To free a cable plug from a crowded switch, a fingertip pulls this handle with up to 30 N, straight back. It grips a steel tongue 10 mm wide and 0.5 thick, which reaches 4.1 mm into it from the datum at its front face and has two 1.6 mm holes 1.9 mm in, at 2.2 mm either side of the centre. Above it run a 9 mm boot, whose underside is 2.15 mm over the tongue's mid-plane as far as 21.3 mm back, and then a 6.4 mm cable, 3.45 mm over that plane; neighbours leave 21 mm of width, and a door 66 mm of length. Dry air at 0 to 70 C, 200,000 a year.

A handle that must bend aside and still take 30 N suits polyamide 6, injection moulded straight over the tongue. Plastic fills the two holes; their pins shear at both faces of the tongue, 8 mm² in all, so 30 N gives under 4 MPa.

The root is 11.6 mm wide and 2 mm thick, which leaves 0.75 mm under the steel. It tapers into a strap 8 x 1.1 mm that flexes. The strap rises by 2 degrees towards the cable and still clears the end of the boot by 0.4 mm.

The loop's opening is 18 x 14.4 mm, for a fingertip. Its rim is 2.5 mm wide, so each side carries 15 N at about 5.5 MPa, before bending. Bending is the greater load, and it sets the rim's width: with the 30 N spread over 12 mm of fingertip, the end of a loop with a 1.5 mm rim would see about 23 N·mm, which is 56 MPa on 1.5 x 1.1 mm, while polyamide 6 yields at some 45 MPa once it is moist or at 70 C. The wider rim makes a larger loop, whose end sees about 28 N·mm, but on 2.5 x 1.1 mm that is only 25 MPa. The whole is 57 mm long and 19.4 mm wide, inside the room given. Edges are rounded by 0.3 mm for the finger. The gate sits at the loop's end, so no weld line forms there.

The model, in CadQuery:

```python
"""Pull tab."""

from math import cos, degrees, hypot, pi, radians, sin, tan
import cadquery as cq

HEIGHT = 8.5
LENGTH = 71.4
EDGE_R = 0.3
PLAY = 0.1
SHEET = 0.5
TONGUE_W, TONGUE_END, GUSSET_R = 10, 78.2, 3  # the tongue widens by this radius towards the plug
KEY_X, KEY_Y, KEY_D = 76, 2.2, 1.6
TAB_X, ROOT_L, ROOT_W, ROOT_T, ROOT_SLOPE = 74.1, 5, 11.6, 2, 5
STRAP_W, STRAP_T, STRAP_RISE = 8, 1.1, 2
LOOP_X, LOOP_A, LOOP_B, LOOP_RIM, LOOP_BLEND = 45.5, 11.5, 9.7, 2.5, 20  # the rim's width is set by bending at the loop's end


def between(x0, x1):
    """Selects what is centred from x0 to x1."""
    return cq.selectors.BoxSelector((x0, -2 * LOOP_B, -HEIGHT), (x1, 2 * LOOP_B, HEIGHT))


def make_tongue():
    """The keyed steel tongue, in the frame of the tab."""
    start, end = LENGTH - TAB_X, TONGUE_END - TAB_X
    return (
        cq.Workplane("XY", origin=(0, 0, -SHEET / 2))
        .moveTo(start, 0)
        .lineTo(end, 0)
        .lineTo(end, TONGUE_W / 2)
        .lineTo(start + GUSSET_R, TONGUE_W / 2)
        .tangentArcPoint((start, TONGUE_W / 2 + GUSSET_R), relative=False)
        .close()
        .extrude(SHEET)
        .mirror("XZ", union=True)
        .pushPoints([(KEY_X - TAB_X, KEY_Y), (KEY_X - TAB_X, -KEY_Y)])
        .circle(KEY_D / 2)
        .cutBlind(SHEET)
    )


def strap_top(x):
    return ROOT_T / 2 + x * tan(radians(STRAP_RISE))


def loop_blend():
    """Where the blend leaves the strap (x) and meets the loop (angle on the ellipse)."""
    low, high = pi / 2, pi
    for _ in range(50):
        angle = (low + high) / 2
        normal_x, normal_y = LOOP_B * cos(angle), LOOP_A * sin(angle)
        reach = LOOP_BLEND / hypot(normal_x, normal_y)
        if LOOP_B * sin(angle) + reach * normal_y > STRAP_W / 2 + LOOP_BLEND:
            low = angle
        else:
            high = angle
    return LOOP_X + LOOP_A * cos(angle) + reach * normal_x, angle


def tab_outside():
    """Origin: where the steel tongue enters the root."""
    end, bottom, neck = LOOP_X + LOOP_A + 1, -ROOT_T / 2, ROOT_L + ROOT_SLOPE
    side_points = [
        (0, bottom),
        (ROOT_L, bottom),
        (neck, strap_top(neck) - STRAP_T),
        (end, strap_top(end) - STRAP_T),
        (end, strap_top(end)),
        (0, strap_top(0)),
    ]
    side = (
        cq.Sketch()
        .polygon(side_points + side_points[:1])
        .vertices(between(1, neck + 1))
        .fillet(ROOT_SLOPE)
        .reset()
    )

    blend_x, angle = loop_blend()
    meet_x, meet_y = LOOP_X + LOOP_A * cos(angle), LOOP_B * sin(angle)
    outline = (
        cq.Workplane("XY", origin=(0, 0, -HEIGHT / 2))
        .moveTo(0, -ROOT_W / 2)
        .lineTo(ROOT_L, -ROOT_W / 2)
        .lineTo(neck, -STRAP_W / 2)
        .lineTo(blend_x, -STRAP_W / 2)
        .tangentArcPoint((meet_x, -meet_y), relative=False)
        .ellipseArc(LOOP_A, LOOP_B, -degrees(angle), 0)
        .ellipseArc(LOOP_A, LOOP_B, 0, degrees(angle))
        .tangentArcPoint((blend_x, STRAP_W / 2), relative=False)
        .lineTo(neck, STRAP_W / 2)
        .lineTo(ROOT_L, ROOT_W / 2)
        .lineTo(0, ROOT_W / 2)
        .close()
        .moveTo(LOOP_X, 0)
        .ellipse(LOOP_A - LOOP_RIM, LOOP_B - LOOP_RIM)
        .extrude(HEIGHT)
        .edges("|Z")
        .edges(between(1, neck + 1))
        .fillet(2 * ROOT_SLOPE)
    )

    return (
        cq.Workplane("XZ", origin=(0, 2 * LOOP_B, 0))
        .placeSketch(side)
        .extrude(4 * LOOP_B)
        .intersect(outline)
        .edges()
        .filter(lambda e: e.BoundingBox().xlen > PLAY)
        .fillet(EDGE_R)
    )


result = tab_outside().cut(make_tongue())
```
